A brush roller in a robot vacuum cleaner needs a housing that carries it and leads its dirt to a duct. Datum: the floor midway between the wheels; front −y, z up, mm.
- Roller: axis at y −5, z 22; bristles of radius 23.8 from x −95 to 85.
- Right bearing block: 16 square, x −107.6 to −99.2, put in from below.
- Gear case: face at x 96.2, with ears at (y 6.5, z 43.3) and (y −25.3, z 44.8); reaction torque 0.13 N m. Its collar, 19.3 across, reaches in round the roller's axis to x 93.7; its motor, 27.7 across, lies over the trough round (y −12.2, z 63), to x 58.4.
- Duct: 80 x 17, centred on x −5, leaving the axis upward and rearward at 45 degrees.
- A removable guard fills x −110.3 to 93.8, y ±31.8 below z 19.3. Its barbs need upward-facing sills: at z 17.4 in front, x −66, −36, 24, 67; at z 14 behind, x ±57.
- Deck at z 22, screws of 2.9 at (−72,−40), (68,−40), (±107.5,40).
- Room above the deck: z 53, y −32.5, and y + z = 58.
- Right wheel's housing: stands on z 22 at x −112.6 to −91.5, forward of y −31.8.

The bristles set the main shape: a half-round trough of 24.5 mm radius, which leaves them 0.7 mm. Its outside tops out at z 48.3, inside the room given. A rectangular throat cuts through it toward the duct.

It is injection moulded in ABS with walls of mostly 1.8 mm. A 2.5 mm flange takes the four deck screws. The lug of the one at (68,−40) is 20 mm wide, from x 57 to 77, since the barb's window at x 67 cuts across it. A 9 mm lug like the others would stay joined by only 0.2 to 0.35 mm; this one keeps 4.7 mm on each side of the window. Below it a shallow bay surrounds the guard, with six windows whose lower edges are the sills for the barbs. The mould's halves shut off through these windows and across the throat, so neither needs a slide.

At the right end, a pocket open downward takes the bearing block. At the left, a 2 mm plate carries two bosses, 8.5 mm long, that enter the gear case's ears. They locate the drive on the roller's axis and take its torque: 0.13 N m over 32 mm is 4 N each. One slide forms these bosses.

The model, in build123d:

```python
"""Roller housing. Screwed fast to the deck; the roller's bristles are soft, and follow the floor."""

import math
from build123d import *

WALL, DRAFT, SHUT_OFF = 2.5, 0.6, 4  # edges on which the mould's halves shut lean by SHUT_OFF degrees
THIN_BLEND = 1
ROOT_BLEND = 0.6
BIG_CLEAR = 3.2
SMALL_PILOT = 1.8
SMALL_BOSS = 5.0
BASE = 10
BASE_WALL = 2.5
DECK = 22
ROLLER_MESHES = [(0.7, 20, 25), (0.7, 25, 12), (0.6, 34, 9)]  # 6.3 : 1
CASE_FLOOR = 2.5
HOOD_X = 93.5
HOOD_Y = -33.8
POCKET_WALL = 2
ROLLER_X = -5
ROLLER_Y = -5
ROLLER_Z = 22
TROUGH_R, TROUGH_X, BAY_X, BAY_Y, BAY_Z, FLANGE_Z = 24.5, (-97.8, 87.8), (-110.5, 94), (-32, 32), BASE + BASE_WALL + 0.2, DECK - WALL
CATCH_Z = 17.4
LEDGE_Z = 14
LOOP_W = 16
FRONT_CATCHES = [-66, -36, 24, 67]
LATCHES = [-57, 57]
ROLLER_CASE_X = 98.7
ROLLER_ANGLE = 100
BLOCK_W = 16
BLOCK_X = (-107.6, -99.2)
ROLLER_EARS = [(19, -15), (26, 16), (51.2, -10.6)]
CASE_BOSS_L = 8.5  # two bosses of the housing enter the gear case's first two ears
HOUSING_SCREWS = [(-72, -40), (68, -40), (-107.5, 40), (107.5, 40)]
THROAT_W = 80
THROAT_H = 17


def turned(x, y, angle):
    c, s = math.cos(math.radians(angle)), math.sin(math.radians(angle))
    return x * c - y * s, x * s + y * c


def closed(corners):
    """A wire from corners given as (start, middle, end) of their arcs; a sharp corner has no middle."""
    edges = []
    for (a, middle, b), (following, _, _) in zip(corners, corners[1:] + corners[:1]):
        edges += [Edge.make_three_point_arc(a, middle, b)] if middle else []
        edges += [Edge.make_line(b, following)] if (b - following).length > 1e-6 else []
    return Wire(edges)


def polygon(*points, r=0):
    """Corners (x, y) or (x, y, radius)."""
    if sum(a[0] * b[1] - a[1] * b[0] for a, b in zip(points, points[1:] + points[:1])) < 0:
        points = points[::-1]

    def outline(grow=0):
        corners = []
        for a, b, c in zip(points[-1:] + points, points, points[1:] + points[:1]):
            u, v = (Vector(*b[:2]) - Vector(*a[:2])).normalized(), (Vector(*c[:2]) - Vector(*b[:2])).normalized()
            out, way = Vector(u.Y + v.Y, -u.X - v.X) / (1 + u.dot(v)), math.copysign(1, u.cross(v).Z)
            at, radius = Vector(*b[:2]) + out * grow, b[2] if len(b) > 2 else r
            radius = max(radius + way * grow, 0.2) if radius else 0
            leg, centre = radius * abs(u.cross(v).Z) / (1 + u.dot(v)), at - out * way * radius
            corners.append((at - u * leg, centre + out.normalized() * way * radius if radius else None, at + v * leg))
        return closed(corners)
    return outline


def belt(*circles):
    """What a belt encloses that runs anticlockwise round circles (x, y, radius)."""
    normals = [math.atan2(b[1] - a[1], b[0] - a[0]) - math.acos((a[2] - b[2]) / math.dist(a[:2], b[:2])) for a, b in zip(circles, circles[1:] + circles[:1])]

    def outline(grow=0):
        return closed([tuple(Vector(x + (r + grow) * math.cos(t), y + (r + grow) * math.sin(t)) for t in (a, a + (b - a) % math.tau / 2, b))
                       for (x, y, r), a, b in zip(circles, normals[-1:] + normals, normals)])
    return outline


def disc(d, at=(0, 0)):
    return lambda grow=0: Wire.make_circle(d / 2 + grow, Plane((*at, 0)))


def rect(xs, ys, r=0):
    return polygon((xs[0], ys[0]), (xs[1], ys[0]), (xs[1], ys[1]), (xs[0], ys[1]), r=r)


def centred(w, h, at=(0, 0), r=0):
    return rect((at[0] - w / 2, at[0] + w / 2), (at[1] - h / 2, at[1] + h / 2), r)


def link(a, b, d):
    return belt((*a, d / 2), (*b, d / 2))


def prism(outline, z0, z1, grow=0, draft=DRAFT, on=Plane.XY, crown=0):
    """The outline at z0, run to z1 and narrowing by the draft; a negative draft widens it. Crown is the radius of its edge at z1."""
    if crown:
        solid = prism(outline, z0, z1, grow, draft, on)
        return solid.fillet(crown, solid.edges().group_by(Axis(on.origin, on.z_dir * (z1 - z0)))[-1])
    start = on.offset(z0).from_local_coords(outline(grow))
    if not draft:
        return Solid.extrude(Face(start), on.z_dir * (z1 - z0))
    return Solid.make_loft([start, on.offset(z1).from_local_coords(outline(grow - abs(z1 - z0) * math.tan(math.radians(draft))))], ruled=True)


def pad(outlines, *args, mode=Mode.ADD, **words):
    """Adds one prism, or one for each outline of a list, to the part being built."""
    add([prism(o, *args, **words) for o in (outlines if isinstance(outlines, list) else [outlines])], mode=mode)


def pocket(outlines, *args, **words):
    pad(outlines, *args, mode=Mode.SUBTRACT, **words)


def holes(d, places, z0, z1, on=Plane.XY, lead=0, draft=0):
    """Cored holes; lead is a lead-in chamfer at z0."""
    pocket([disc(d, p) for p in places], z0, z1, draft=draft, on=on)
    if lead:
        pocket([disc(d + 2 * lead, p) for p in places], z0, z0 + math.copysign(lead, z1 - z0), draft=45, on=on)


def bosses(d, places, z0, z1, on=Plane.XY):
    """Round bosses from their root z0 to their end z1, where they are d across."""
    pad([disc(d, p) for p in places], z1, z0, draft=-DRAFT, on=on)


def blend(radius, where):
    """Rounds the sharp inside corners of the part being built; where picks them by their middles."""
    first, corners = {}, []
    for face in faces():
        for edge in face.edges():
            other, at = first.setdefault(edge, face), edge @ 0.5
            if other is not face and where(at) and other.normal_at(at).cross(face.normal_at(at)).dot(edge % 0.5) > 0.3:
                corners.append(edge)
    fillet(corners, radius)


def train(meshes, angle, turn=0):
    """Each axis of a straight gear train, from the output to the motor: its place, and the turn at which its teeth mesh."""
    axes, run = [((0, 0), turn)], 0
    for module, wheel, pinion in meshes:
        run += module * (wheel + pinion) / 2
        axes.append((turned(run, 0, angle), angle + 180 + ((angle - axes[-1][1]) * wheel + 180) / pinion))
    return axes


ROLLER_TRAIN = train(ROLLER_MESHES, ROLLER_ANGLE)


def spots(places, angle):
    return [turned(*p, angle) for p in places]


ROLLER_MOTOR = (27.7, 37.8, 10, 2.3, 10, 16)
ROLLER_EAR_SPOTS = spots(ROLLER_EARS, ROLLER_ANGLE)
END_PLATE = (BAY_X[1] + 0.2, ROLLER_CASE_X - CASE_FLOOR)
CASE_SCREWS = [(ROLLER_Y + y, ROLLER_Z + z) for y, z in ROLLER_EAR_SPOTS[:2]]
ROLLER_MOTOR_YZ = (ROLLER_Y + ROLLER_TRAIN[-1][0][0], ROLLER_Z + ROLLER_TRAIN[-1][0][1])
THROAT = Plane(origin=(ROLLER_X, ROLLER_Y, ROLLER_Z), x_dir=(1, 0, 0), z_dir=(0, 1, 1))  # its z points from the roller into the duct
BAY = rect(BAY_X, BAY_Y, 1)
CATCH_WINDOWS = [(centred(10, 3, (x, BAY_Y[0] - 1.45)), CATCH_Z) for x in FRONT_CATCHES] + [(centred(LOOP_W + 2, 3, (x, BAY_Y[1] + 1.45)), LEDGE_Z) for x in LATCHES]
BLOCK_POCKET = rect((BLOCK_X[0] - 0.3, TROUGH_X[0] + 1), (ROLLER_Y - BLOCK_W / 2 - 0.2, ROLLER_Y + BLOCK_W / 2 + 0.2))


def barrel(r, xs, grow=0, ends=0):
    """A half-round vault over the roller's axis, with drafted ends that may be rounded."""
    profile = polygon((ROLLER_Y - r - grow - 0.3, FLANGE_Z), (ROLLER_Y + r + grow + 0.3, FLANGE_Z), (ROLLER_Y + r + grow, ROLLER_Z + r + grow, r + grow - 0.2), (ROLLER_Y - r - grow, ROLLER_Z + r + grow, r + grow - 0.2))
    vault = prism(profile, xs[0] - 5, xs[1] + 5, draft=0, on=Plane.YZ) & prism(rect(xs, (-50, 50)), FLANGE_Z, 60, grow)
    return vault.fillet(ends, [edge for edge in vault.edges() if edge.bounding_box().size.X < 1 and edge.center().Z > FLANGE_Z + 1]) if ends else vault


with BuildPart() as housing:
    pad(BAY, FLANGE_Z, DECK, grow=1.8, draft=0)
    pad(BAY, FLANGE_Z, BAY_Z, grow=1.8)
    lugs = [link((x, y), (x - math.copysign(16, x) * (y > 0), y - math.copysign(9, y)), 9) for x, y in HOUSING_SCREWS]
    lugs[1] = polygon((57, BAY_Y[0]), (57, -44.5, 4.5), (77, -44.5, 4.5), (77, BAY_Y[0]))  # wider, since the catch window at x 67 cuts across it
    pad(lugs, FLANGE_Z, DECK, draft=0)
    add([barrel(TROUGH_R, TROUGH_X, 1.8, THIN_BLEND + 1.8), barrel(9.8, (TROUGH_X[1], BAY_X[1] - 1), 1.8)])
    pad(BLOCK_POCKET, FLANGE_Z, ROLLER_Z + BLOCK_W / 2 + 2, grow=1.8)
    (ay, az), (by, bz) = CASE_SCREWS
    plate = polygon((BAY_Y[0] + 2, DECK - 1), (ay + 8, DECK - 1), (ay + 3.2, az + 3.4, 3), (by - 3.4, bz + 3.4, 3))
    add(prism(plate, END_PLATE[0] - 1, END_PLATE[1], draft=0, on=Plane.YZ) & prism(rect((END_PLATE[0] - 0.25, 110), (-60, 60)), DECK - 1, 60))
    blend(ROOT_BLEND, lambda at: at.Z > DECK - 0.1 and at.X < END_PLATE[1] - 1)
    pocket(rect((BAY_X[0], POCKET_WALL + 0.5 - HOOD_X), (HOOD_Y, HOOD_Y + POCKET_WALL + 0.1)), DECK, DECK + ROOT_BLEND, draft=0)  # the right wheel's housing stands here
    pocket(disc(ROLLER_MOTOR[0] + 1, ROLLER_MOTOR_YZ), BAY_X[1] - 1, ROLLER_CASE_X, draft=0, on=Plane.YZ)
    pocket(BAY, BAY_Z, FLANGE_Z, grow=0.07, crown=ROOT_BLEND)
    add([barrel(TROUGH_R, TROUGH_X, ends=THIN_BLEND), barrel(9.8, (TROUGH_X[1] - 2, ROLLER_CASE_X))], mode=Mode.SUBTRACT)
    pocket(rect((BAY_X[1] - 1, ROLLER_CASE_X), (ROLLER_Y - 10.1, ROLLER_Y + 10.1)), FLANGE_Z, BAY_Z, draft=-DRAFT)
    pocket(BLOCK_POCKET, FLANGE_Z, ROLLER_Z + BLOCK_W / 2)
    pocket(centred(THROAT_W, THROAT_H), 20, 30, draft=0, on=THROAT)
    for window, sill in CATCH_WINDOWS:
        pocket(window, sill, DECK + ROOT_BLEND, draft=-SHUT_OFF)
    holes(BIG_CLEAR, HOUSING_SCREWS, FLANGE_Z, DECK)
    bosses(SMALL_BOSS - 0.4, CASE_SCREWS, END_PLATE[1], END_PLATE[1] + CASE_BOSS_L, on=Plane.YZ)
    holes(SMALL_PILOT, CASE_SCREWS, END_PLATE[1] + CASE_BOSS_L, END_PLATE[1] + 1, on=Plane.YZ, lead=0.3)

result = housing.part
```
